- Presses a toothed drive belt into a grooved jaw, so that its teeth can't climb out under 1,600 N of pull.
- Heights count from the belt's back, lengths from the jaw's inner end.
- Jaw: 69 mm long. Its first 20 mm rise to +13.2 mm and have two M6 threads, 34 mm apart, at 10 mm.
- Belt: 50 mm wide, lying on the jaw from 20 to 69 mm.
- Tension screws: two M5, 14 mm apart at +7.2 mm, run lengthwise and must pass.
- End plate, at one of the two blocks: at 69 mm, with two M6 screws 36 mm apart at +15.2 mm that hold the assembly.
- Room: a channel 54 mm wide with its roof at +30.2 mm. The block must slide in it when the belt is tensioned.
- Two per machine, 400 a year.

The block is a stepped bar: a tall body on the belt and a tongue over the jaw's root. The step is the same across the width, so it is sawn from an extruded 6063-T6 bar, 52 mm wide for 1 mm of play on each side.

The body is 29.6 mm high. That leaves 0.6 mm under the channel's roof: enough to slide, while the roof backs the block if the belt tries to lift it. The tongue is 10 mm thick and ends 7 mm below the roof, so the 6 mm heads of its M6 screws fit under it.

Two 5.5 mm holes run through the 49 mm long body for the tension screws, with 4.4 mm of metal between them and the belt. The end face has two M6 threads, 12 mm deep, for the end plate's screws.

CAD program (build123d, mm):

```python
"""Belt block. x runs along the belt from the jaw's inner end, z across it from its middle. y is the height above the floor: the belt's back, the brief's zero, lies at BELT_TOP = 244.8."""

import math
from types import SimpleNamespace as Sizes
from build123d import *

PITCH = {2: 0.4, 2.5: 0.45, 3: 0.5, 4: 0.7, 5: 0.8, 6: 1, 8: 1.25, 12: 1.75, 16: 2}
TAP_DRILL = {2: 1.6, 2.5: 2.05, 3: 2.5, 4: 3.3, 5: 4.2, 6: 5, 8: 6.8, 12: 10.2, 16: 14}
CLEAR = {2: 2.4, 2.5: 2.9, 3: 3.4, 4: 4.5, 5: 5.5, 6: 6.6, 8: 9, 16: 17}
B6801, B6802, B6808, B6205 = (Sizes(bore=a, d=b, w=c) for a, b, c in ((12, 21, 5), (15, 24, 5), (40, 52, 7), (25, 52, 15)))
SLIP = 0.04
FRAME_TOP = 125
BELT = Sizes(pitch=8, wide=50, back=1.55, land=0.69, tooth=3.38, root=5.3, tip=2, teeth=32, groove=5.5, groove_deep=3.6, groove_edge=0.8)  # HTD 8M
PULLEY_R = BELT.pitch * BELT.teeth / (2 * math.pi)
PULLEY_Z = 202.5
CAR = Sizes(wide=280, long=336, plate=10, top=290, deck=256, skirt=205, end=10, port=(70, 264), skirt_port=(131, 214), screw=(120, 135), slot=80)
PLATE_TOP = CAR.top + CAR.plate
GRIP = Sizes(wide=52, long=69, root=20, gap=16, low=235, top=258, tongue=268, roof=275, screw_x=17, pull=(7, 252), sunk=(10, 5), hold=(18, 260))  # belt clamps
INNER_LONG = 488
TOP_T = 12
ARM_Z = 1030
INNER_Z = ARM_Z - TOP_T - INNER_LONG
SHOULDER_HIGH = 151.9
UPPER_ARM = 243.65
FOREARM = 213.25
WRIST = 85.35
SHOULDER_OUT, ELBOW_BACK = 119.85, 92.85
POSE = Sizes(base=16, shoulder=0, elbow=-70, wrist1=-20, wrist2=-90, wrist3=-52)
BEARING_Z = 7.5
BRAKE = Sizes(angle=120, r=21, screws=(1.5, 7), star=20.5, root=14, teeth=6, t=1, thread=12, spring=0.9, nut=26, flange=2.5, hub=14, pilot=0.5, spanner=17)
ROTOR_SEAL = Sizes(bore=16, d=22, w=3, plate=1.5, relief=0.5)  # it keeps the gear's grease from motor, brake and board
OUTPUT_RING = Sizes(d=15, bore=10, high=5, sunk=2, collar=3.5, read_at=11)
SHIELD_T = 3
COIL_GAP = 0.8
LOW_POST = 8
TOP_POST = 5
BOARD_T = 1.6


def joint_size(d, h, b, top, rim, slant, post, screw, count, band, blend, bearing, gear, motor):
    """One size of joint. z runs from the seam at its output toward the cap; the branch points along x at height h and ends at b. Its inside"""
    s = Sizes(d=d, h=h, b=b, top=top, rim=rim, slant=slant, post=post, screw=screw, count=count, band=band, blend=blend, bearing=bearing, gear=gear, motor=motor)
    s.spigot, s.seat_d, s.neck = d - 3 - 2 * screw, d - 2.4, d - 1
    s.head = {3: 5.6, 4: 7.5}[screw]  # DIN 965
    s.seal, s.thread, s.journal, s.recess = bearing.seal, bearing.d + 2, bearing.bore - SLIP / 2, bearing.bore - 5
    s.bearing_top = BEARING_Z + bearing.w
    s.floor = s.bearing_top - 6
    s.sleeve = s.floor - 0.5
    s.cup = s.bearing_top + 2.5
    s.ring = s.cup + gear.boss_t
    s.spline = s.cup + gear.deep
    s.nose = s.spline - B6801.w - 1
    s.spline_top = s.spline + gear.w
    s.wall = s.spline_top + ROTOR_SEAL.plate
    s.coil = s.wall + (7 if motor.d > gear.pcd else COIL_GAP)
    s.stack = s.coil + motor.head
    s.magnet = s.stack - 1
    s.shield = s.stack + motor.stack + motor.head + COIL_GAP
    s.rear = s.shield + SHIELD_T - 0.5 - B6802.w
    s.pocket = s.coil if motor.d > gear.pcd else s.wall + 11
    s.star = s.shield + SHIELD_T + 1.5
    s.nut = s.star + BRAKE.t + BRAKE.spring
    s.rotor_top = s.nut + BRAKE.flange + BRAKE.pilot
    s.board = s.shield + SHIELD_T + LOW_POST
    s.board_top = s.board + BOARD_T
    s.hub = s.board_top - OUTPUT_RING.sunk
    s.notch = post - 2.5
    s.plate = top - s.board_top > 15
    s.cap_seat = s.board_top + TOP_POST + (1 + TOP_POST) * s.plate
    return s


LARGE = joint_size(90, 56, SHOULDER_OUT - 56, 112, 91.5, 13, 38, 4, 8, 10, 8, Sizes(bore=50, d=80, w=13, seal=(60, 72), shim=62),
                   Sizes(size=20, d=70, w=7.5, pcd=62, deep=21.3, pitch_d=50.8, boss=32, boss_t=4.3, bore=16, boss_pcd=24, count=8, screw=(5, 18), ring_count=16),
                   Sizes(d=70, stack=10, head=5, gap_d=51, gap=0.6, bore=40, rim=2))
MEDIUM = joint_size(76, 48, 56, 100.5, 81, 11, 30, 3, 6, 8, 9, Sizes(bore=40, d=65, w=10, seal=(50, 58), shim=50),
                    Sizes(size=17, d=60, w=6.5, pcd=54, deep=21.4, pitch_d=43.2, boss=27.2, boss_t=3.6, bore=11, boss_pcd=19, count=6, screw=(5, 18), ring_count=16),
                    Sizes(d=50, stack=14, head=4, gap_d=35, gap=0.6, bore=26, rim=1.6))
SMALL = joint_size(64, 44, WRIST - 44, 91, 73.5, 11, 24.5, 3, 6, 8, 6, Sizes(bore=30, d=55, w=10, seal=(37, 47), shim=42),
                   Sizes(size=14, d=50, w=6, pcd=44, deep=18.5, pitch_d=35.6, boss=23, boss_t=3, bore=11, boss_pcd=17, count=6, screw=(4, 16), ring_count=8),
                   Sizes(d=40, stack=12, head=3.6, gap_d=25.5, gap=0.4, bore=17, rim=1.5))
ELBOW = Sizes(h=ELBOW_BACK - MEDIUM.h, b=47, blend=6)
FOOT = Sizes(d=128, high=SHOULDER_HIGH - LARGE.h, rim=14, cone=80, bore=90, pcd=110, seat=13, recess=14.6, pin=5, spot=18, cable_z=26, cable_angle=195)
DOWN = (Align.CENTER, Align.CENTER, Align.MAX)
BOTH = (1, -1)
FLIP = Rot(180, 0, 0)
HOLE_TABLE = []


def frame(origin, z, x=None):
    return Location(Plane(origin=origin, x_dir=x, z_dir=z))


def outline(points, plane=Plane.XY):
    """A polygon from (x, y) points; a third number rounds that corner."""
    turn = sum(a[0] * b[1] - a[1] * b[0] for a, b in zip(points, points[1:] + points[:1]))
    with BuildSketch(plane, mode=Mode.PRIVATE) as sketch:
        Polygon(*[p[:2] for p in points[::1 if turn > 0 else -1]], align=None)
        for p in points:
            if len(p) > 2:
                fillet(sketch.vertices().sort_by_distance((*p[:2], 0))[0], p[2])
    return sketch.sketch


def pair(x, y, z=0):
    return [Pos(i * x, y, z) for i in BOTH]


def flipped(places):
    return [at * FLIP for at in places]


def list_holes(places, d, deep, tapped=False, blind=False, pitch=None, head=0):
    HOLE_TABLE.extend(Sizes(at=at, d=d, deep=deep, tapped=tapped, blind=blind, pitch=pitch, head=head) for at in places)


def recessed(places, d, deep):
    with Locations(*places):
        Cylinder(d / 2, deep, align=DOWN, mode=Mode.SUBTRACT)


def drilled(places, d, deep):
    list_holes(places, d, deep)
    recessed(places, d, deep)


def tapped(places, d, deep, blind=True, pitch=None):
    list_holes(places, d, deep, True, blind, pitch)
    recessed(places, d, deep)
    if blind:
        recessed(places, TAP_DRILL[d], deep + 3 * PITCH[d])


BELT_TOP = round(PULLEY_Z + PULLEY_R + BELT.back, 1)
GRIP_SCREWS = [frame((GRIP.root / 2, GRIP.top, i * GRIP.screw_x), (0, 1, 0)) for i in BOTH]
GRIP_FACE = Rot(0, 90, 0)


def belt_block_section():
    """It lies on the belt's back, with a tongue over the jaw's root, and slides under the roof of the carriage's channel."""
    top = GRIP.roof - 0.6
    return outline([(0, GRIP.top), (GRIP.root, GRIP.top, 1), (GRIP.root, BELT_TOP, 1), (GRIP.long, BELT_TOP, 1), (GRIP.long, top, 1), (GRIP.root, top, 1), (GRIP.root, GRIP.tongue, 1), (0, GRIP.tongue, 1)])


def branch(h, b):
    return frame((b, 0, h), (1, 0, 0), (0, 0, 1))


SIZES = {"Large": LARGE, "Medium": MEDIUM, "Small": SMALL}
Y = Vector(0, 1, 0)
Z = Vector(0, 0, 1)
ON_FRAME, ON_PLATE, LIFT_FOOT, ARM_BASE = (Pos(0, 0, z) for z in (FRAME_TOP, PLATE_TOP, INNER_Z, ARM_Z))
SHOULDER_AT = ARM_BASE * Pos(0, 0, SHOULDER_HIGH) * Rot(0, 0, POSE.base)
UPPER_AT = SHOULDER_AT * Pos(0, -SHOULDER_OUT, 0) * Rot(0, POSE.shoulder, 0)
FORE_AT = UPPER_AT * Pos(0, ELBOW_BACK, UPPER_ARM) * Rot(0, POSE.elbow, 0)
WRIST1_AT = FORE_AT * Pos(0, -WRIST, FOREARM) * Rot(0, POSE.wrist1, 0)
WRIST2_AT = WRIST1_AT * Pos(0, 0, WRIST) * Rot(0, 0, POSE.wrist2)
ELBOW_AT = FORE_AT * frame((0, -ELBOW.h, 0), Y, Z)


def arm_joint(name, size, at, body, output, outward, limits, rated, peak, speed):
    """The housing is part of body, the output flange of output; outward: the flange faces the hand."""
    s = SIZES[size]
    return Sizes(name=name, size=size, s=s, at=at, branch=at * branch(s.h, s.b), body=body, output=output, outward=outward, limits=limits, drive=dict(rated=rated, peak=peak, speed=speed))


HOSE_TURN, ELBOW_TURN, CAMERA_TURN = (-180, 180), (-160 - POSE.elbow, 160 - POSE.elbow), (-155, 80)
J1 = arm_joint("base", "Large", SHOULDER_AT * frame((0, 0, -LARGE.h), Z, -Y), "shoulder", "column", False, HOSE_TURN, 52, 56, 180)
J2 = arm_joint("shoulder", "Large", UPPER_AT * frame((0, LARGE.h, 0), -Y, Z), "upper arm", "shoulder", False, HOSE_TURN, 52, 56, 180)
J3 = arm_joint("elbow", "Medium", UPPER_AT * frame((0, MEDIUM.h, UPPER_ARM), -Y, -Z), "upper arm", "forearm", True, ELBOW_TURN, 28, 28, 180)
J4 = arm_joint("wrist1", "Small", FORE_AT * frame((0, -SMALL.h, FOREARM), Y, -Z), "forearm", "first wrist", True, HOSE_TURN, 10, 12, 360)
J5 = arm_joint("wrist2", "Small", WRIST1_AT * frame((0, 0, SMALL.h), -Z, Y), "first wrist", "second wrist", True, HOSE_TURN, 10, 12, 360)
J6 = arm_joint("wrist3", "Small", WRIST2_AT * frame((0, -SMALL.h, 0), Y, -Z), "second wrist", "hand", True, CAMERA_TURN, 10, 12, 360)
ARM = (J1, J2, J3, J4, J5, J6)
for j, socket in zip(ARM, (ARM_BASE * Pos(0, 0, FOOT.high), J1.branch, ELBOW_AT * FLIP, J5.branch, J6.branch, J6.at * Rot(0, 0, POSE.wrist3))):
    j.socket = socket

with BuildPart() as block:
    extrude(belt_block_section(), amount=GRIP.wide / 2, both=True)
    drilled(flipped(GRIP_SCREWS), CLEAR[6], GRIP.tongue - GRIP.top)
    drilled([GRIP_FACE * at for at in pair(*GRIP.pull, GRIP.long)], CLEAR[5], GRIP.long - GRIP.root)
    tapped([GRIP_FACE * at for at in pair(*GRIP.hold, GRIP.long)], 6, 12)

result = block.part
```
